The terminal box of a pump motor is opened whenever an electrician connects the supply, and it must close again to IP54. We need 3,000 seals a year for its lid, one per box.

All sizes are centred on the box's opening, x first, then y.

- Box rim: flat, 106 × 130 mm outside. Its opening is 101 × 119 mm, with corners cut off at a slant to leave room for the lid's screws. The rim is therefore only 2.5 mm wide along its two long sides, and 5.5 mm at the ends.
- Lid: flat flange, 110 × 131 mm outside, with a hollow of 97 × 115 mm cut off at the corners in the same way.
- Screws: four M4 at 97 × 118 mm, outside the opening.

There is no metal stop between lid and rim. The screws should close the joint to a gap of about 1.2 mm. Both faces are painted castings. Surrounding air reaches 40 °C.

With only 2.5 mm of rim along the sides, the seal must not miss its seat. The gasket is therefore wider than the rim there: a 5.5 mm strip that overlaps it by 1.5 mm inside and outside. Its outside is 109 × 130 mm, which keeps it within the lid's flange.

It is cut from 1.5 mm NBR sheet on a steel-rule die, as the shape is flat and the tool is cheap. Closed to 1.2 mm, the rubber is squeezed by 20%. It has to be soft, because the screws stand up to 118 mm apart and the lid must press it over the whole span.

The window is 98 × 116 mm with slanted corners that follow the opening. This leaves about 8 mm of rubber between each screw hole and the window, so water that runs down a screw stays outside the seal. The M4 screws pass through 4.5 mm holes and keep the gasket in place.

The part in build123d (millimetres):

```python
"""Lid gasket."""

import math
from build123d import *

BOX_SIZE = (106, 124)
BOX_CORNER = (14, 23)
GASKET_SHEET = 1.5
LID_SIZE = (110, 131)
LID_SCREWS = (97, 118)
CLEARANCE = {4: 4.5, 5: 5.5, 6: 6.6, 8: 9, 10: 11}


def outline(points, plane=Plane.XY):
    """A face through corners (u, v) or (u, v, corner radius)."""
    turning = sum(a[0] * b[1] - a[1] * b[0] for a, b in zip(points, points[1:] + points[:1]))
    with BuildSketch(plane) as sketch:
        Polygon(*[p[:2] for p in (points if turning > 0 else points[::-1])], align=None)
        for p in points:
            if len(p) > 2:
                fillet(sketch.vertices().sort_by_distance((p[0], p[1], 0))[0], p[2])
    return sketch.sketch


def both_sides(points):
    """Half an outline and its mirror image about u = 0."""
    return points + [(-p[0], *p[1:]) for p in reversed(points)]


def corners(size):
    return [(u * size[0] / 2, v * size[1] / 2) for u in (-1, 1) for v in (-1, 1)]


def oblong(size, radius, u=0, v=0):
    """Corners of a rounded rectangle about (u, v)."""
    return [(u + a * size[0] / 2, v + b * size[1] / 2, radius) for a, b in ((1, -1), (1, 1), (-1, 1), (-1, -1))]


def box_corners(inset):
    """The box's plan: a rectangle whose corners are cut back for the lid's screws."""
    x, y = BOX_SIZE[0] / 2 - inset, BOX_SIZE[1] / 2 - inset
    slant = math.atan2(*BOX_CORNER) / 2
    short = BOX_SIZE[0] / 2 - BOX_CORNER[0] - inset * math.tan(math.pi / 4 - slant)
    long = BOX_SIZE[1] / 2 - BOX_CORNER[1] - inset * math.tan(slant)
    return both_sides([(short, -y, 3), (x, -long, 3), (x, long, 3), (short, y, 3)])


LID_GASKET = dict(edge=oblong([size - 1 for size in LID_SIZE], 5), window=box_corners(4), screws=LID_SCREWS, hole=CLEARANCE[4])


def flat_gasket(edge, window, screws, hole):
    with BuildPart() as gasket:
        with BuildSketch():
            add(outline(edge))
            add(outline(window), mode=Mode.SUBTRACT)
            with Locations(*corners(screws)):
                Circle(hole / 2, mode=Mode.SUBTRACT)
        extrude(amount=GASKET_SHEET)
    return gasket.part


result = flat_gasket(**LID_GASKET)
```
